- Hangs one wheel's gearbox under the frame of a walk-behind screed.
- Datum: the wheel's axle.
- Frame: a rail's underside 184 mm above, from 312 mm ahead to 600 mm behind; an upright at 600 mm behind; a cross plate at 312 mm ahead, from 11 mm below upward.
- Inside: ends of 30 mm square ties, 112 mm ahead and behind, 54 mm below; end of a beam 60 by 30 mm, 252 to 312 mm ahead, centred 26 mm above.
- Gearbox on the inner face: spigot 95 mm, 3 mm proud; six M8 threads on a 115 mm circle, the first level with the axle.
- Bearing housing on the outer face: flange 138 mm, with a 100 mm collar, 2.7 mm long, that must centre on the gearbox's spigot.
- Load: 450 N m peak torque. Ties between the gearboxes take the wheel's sideways moment.
- Nothing lower than 95 mm below the axle.
- 400 a year.

The cheek is a flat plate clamped between gearbox and bearing housing. Laser-cut S355, 3 mm thick, suits this: the housing's 2.7 mm collar enters the hole and still stops 0.3 mm short of the gearbox.

The housing must centre on the gearbox, not on the plate. The hole is therefore 100.8 mm, 0.4 mm clear of the collar all round, and the six screw holes are 9 mm.

At peak torque each screw carries 450 / (6 × 0.0575) = 1,304 N. Even without friction that is only 54 MPa on the edge of its hole. Paint under the clamped faces would creep and loosen the screws, so these faces stay bare.

The lower edge runs 81 mm below the axle, 12 mm outside the housing's flange. From there the outline rises to the cross plate in front and to a 50 mm high edge at the rear upright, with large radii at the corners.

The model, in build123d:

```python
"""Drive cheek."""

import math
from build123d import *

X = Vector(1, 0, 0)
Y = Vector(0, 1, 0)
CUT = Mode.SUBTRACT
CLEAR = {3: 3.4, 4: 4.5, 5: 5.5, 6: 6.6, 8: 9, 10: 11, 12: 13.5, 16: 16.5}  # clearance holes
NOSE_Y = -312
MID_Y = 600
RAIL_Z = 530
CHEEK_T = 3
SKIRT_Z = 335
CHEEK_CORNERS = [(NOSE_Y, RAIL_Z), (NOSE_Y, SKIRT_Z, 10), (-130, 265, 60), (140, 265, 60), (380, 480, 120), (MID_Y, 480), (MID_Y, RAIL_Z)]
TYRE_R = 346
AXLE = (0, TYRE_R)
REDUCER_CIRCLE = 115
REDUCER_SCREWS = 6
HOUSING_COLLAR = 100


def outline(corners):
    """A sketch through corners (u, v) or (u, v, radius)."""
    with BuildSketch() as shape:
        Polygon(*[corner[:2] for corner in corners], align=None)
        for u, v, *radius in corners:
            if radius:
                fillet(shape.vertices().sort_by_distance((u, v, 0))[0], radius[0])
    return shape.sketch


def side_view(origin):
    """The (y, z) plane of a piece whose own origin lies at that place in the machine."""
    return Plane((0, -origin[0], -origin[1]), Y, X)


def ring(diameter, count, start=0):
    """Points on a bolt circle."""
    return [(diameter / 2 * math.cos(a), diameter / 2 * math.sin(a)) for a in (math.radians(start + 360 * k / count) for k in range(count))]


def side_plate(corners, thickness, origin, holes=()):
    """A flat plate in the side view, about x = 0; holes are ((y, z), diameter)."""
    with BuildPart() as plate:
        with BuildSketch(side_view(origin)):
            add(outline(corners))
            for centre, diameter in holes:
                with Locations(centre):
                    Circle(diameter / 2, mode=CUT)
        extrude(amount=thickness / 2, both=True)
    return plate.part


screws = [((AXLE[0] + y, AXLE[1] + z), CLEAR[8]) for y, z in ring(REDUCER_CIRCLE, REDUCER_SCREWS)]

result = side_plate(CHEEK_CORNERS, CHEEK_T, AXLE, [(AXLE, HOUSING_COLLAR + 0.8), *screws])
```
